A drone's camera sits between two side plates in the nose. Design the plate, one shape for both sides, 10,000 a year. Positions are (y forward, z up) in mm, from the aircraft's centre and the floor's underside.

- Floor: 2.5 thick, with a slot 8.44 long and 2.1 wide, centred at y = 74.25.
- Roof: underside at 27.5, with a blind seat 1.4 deep, 7.6 long and 2.2 wide, centred at y = 65. No screws may go into floor or roof.
- Camera: M2 threads in its side at (74, 16.8) and, when level, 5.5 below that. It must turn about the upper one from level to 45 degrees up, and hold by its screws.
- The lens reaches y = 85.9 when level, and needs shelter from knocks.
- A body post leaves 2.75 beside the camera at y = 68.5. Another post's front is at y = 38.25, in the plate's own plane.

With 2.75 mm between camera and post, a 2 mm plate leaves 0.75 mm. It is routed flat from 6061-T6, and one shape serves both sides because it has no inner or outer face.

Tabs replace screws. The lower tab is 8.5 mm long in the 8.44 mm slot, so it presses in and holds while the roof is off. The upper tab is 6 mm long and 1.2 mm high, loose in its seat, so the roof drops on without force. Round reliefs beside the tabs let the cutter reach their corners.

The camera turns on a 2.2 mm hole. Its lower screw runs in a 2.2 mm arc slot of 5.5 mm radius, whose ends stop it at 0 and 45 degrees.

The front edge reaches y = 88, 2.1 mm past the level lens. The tilted lens sets this size: at about 30 degrees its lower rim reaches y = 87.3, its furthest, and the edge is still 0.7 mm past it. An edge at y = 86.5 would shelter the level lens by 0.6 mm, but from about 10 degrees of tilt up to 45 the rim would lead it, by up to 0.8 mm, and meet a frontal knock first. The rear ends at y = 42, clear of the post behind.

The model, in FreeCAD:

```python
"""Camera plate. Drawn flat: x is the aircraft's y, and y its height."""

import math
import FreeCAD as App
import Part
from FreeCAD import Vector

PLATE_T = 2.5
CHEEK_T = 2
BODY_H = 25
ROOF = PLATE_T + BODY_H
M2_CLEAR = 2.2
CAMERA_AT = (74, 16.8)
TILT_RANGE = (0, 45)
TILT_ARM = 5.5
CHEEK_TOP = ROOF - 0.1
FOOT_TAB = (70, 78.5)
HEAD_TAB = (62, 68)
HEAD_TAB_H = 1.2
CHEEK_EDGE = [(FOOT_TAB[0], PLATE_T, 0), (FOOT_TAB[0], 0.1, 0.6), (FOOT_TAB[1], 0.1, 0.6), (FOOT_TAB[1], PLATE_T, 0), (82, PLATE_T, 0.5), (81, 9, 3), (83.5, 14, 3), (88, 16.5, 2),  # the front edge leads the lens at every tilt
              (88, 21, 3), (78, CHEEK_TOP, 3), (HEAD_TAB[1], CHEEK_TOP, 0), *[(y, CHEEK_TOP + HEAD_TAB_H, 0.4) for y in reversed(HEAD_TAB)], (HEAD_TAB[0], CHEEK_TOP, 0),
              (42, CHEEK_TOP, 0.8), (42, 23, 2), (44.5, 20, 2), (62, 15.5, 6), (67, 9.5, 4), (66, PLATE_T, 0.5)]
RELIEF_D = 1.7


def outline(corners):
    """A closed outline through corners (x, y, radius)."""
    points = [Vector(x, y, 0) for x, y, r in corners]
    edges, starts, ends, arcs = [], [], [], []
    for i, point in enumerate(points):
        r = corners[i][2]
        back = (points[i - 1] - point).normalize()
        ahead = (points[(i + 1) % len(points)] - point).normalize()
        half = back.getAngle(ahead) / 2
        start = point + back * (r / math.tan(half))
        end = point + ahead * (r / math.tan(half))
        middle = point + (back + ahead).normalize() * (r / math.sin(half) - r)
        starts.append(start)
        ends.append(end)
        arcs.append(Part.Arc(start, middle, end).toShape() if r else None)
    for arc, end, start in zip(arcs, ends, starts[1:] + starts[:1]):
        if arc:
            edges.append(arc)
        edges.append(Part.LineSegment(end, start).toShape())
    return Part.Face(Part.Wire(edges))


def polar(center, radius, angle):
    """The point at a radius and an angle in degrees around center."""
    a = math.radians(angle)
    return center + Vector(radius * math.cos(a), radius * math.sin(a), 0)


plate = outline(CHEEK_EDGE).extrude(Vector(0, 0, CHEEK_T))

cuts = [Part.makeCylinder(RELIEF_D / 2, CHEEK_T, Vector(x + way * RELIEF_D / 2, z, 0))
        for tab, z in ((FOOT_TAB, PLATE_T), (HEAD_TAB, CHEEK_TOP)) for x, way in zip(tab, (-1, 1))]

camera = Vector(*CAMERA_AT, 0)
overrun = math.degrees((M2_CLEAR - 2) / 2 / TILT_ARM)
first = TILT_RANGE[0] - 90 + overrun
last = TILT_RANGE[1] - 90 - overrun
middle = (first + last) / 2
inner, outer = TILT_ARM - M2_CLEAR / 2, TILT_ARM + M2_CLEAR / 2
first_tip = polar(polar(camera, TILT_ARM, first), M2_CLEAR / 2, first - 90)
last_tip = polar(polar(camera, TILT_ARM, last), M2_CLEAR / 2, last + 90)
slot = Part.Wire([
    Part.Arc(polar(camera, outer, first), polar(camera, outer, middle), polar(camera, outer, last)).toShape(),
    Part.Arc(polar(camera, outer, last), last_tip, polar(camera, inner, last)).toShape(),
    Part.Arc(polar(camera, inner, last), polar(camera, inner, middle), polar(camera, inner, first)).toShape(),
    Part.Arc(polar(camera, inner, first), first_tip, polar(camera, outer, first)).toShape(),
])
cuts.append(Part.Face(slot).extrude(Vector(0, 0, CHEEK_T)))
cuts.append(Part.makeCylinder(M2_CLEAR / 2, CHEEK_T, camera))

for tool in cuts:
    plate = plate.cut(tool)

result = plate
Part.show(result)
```
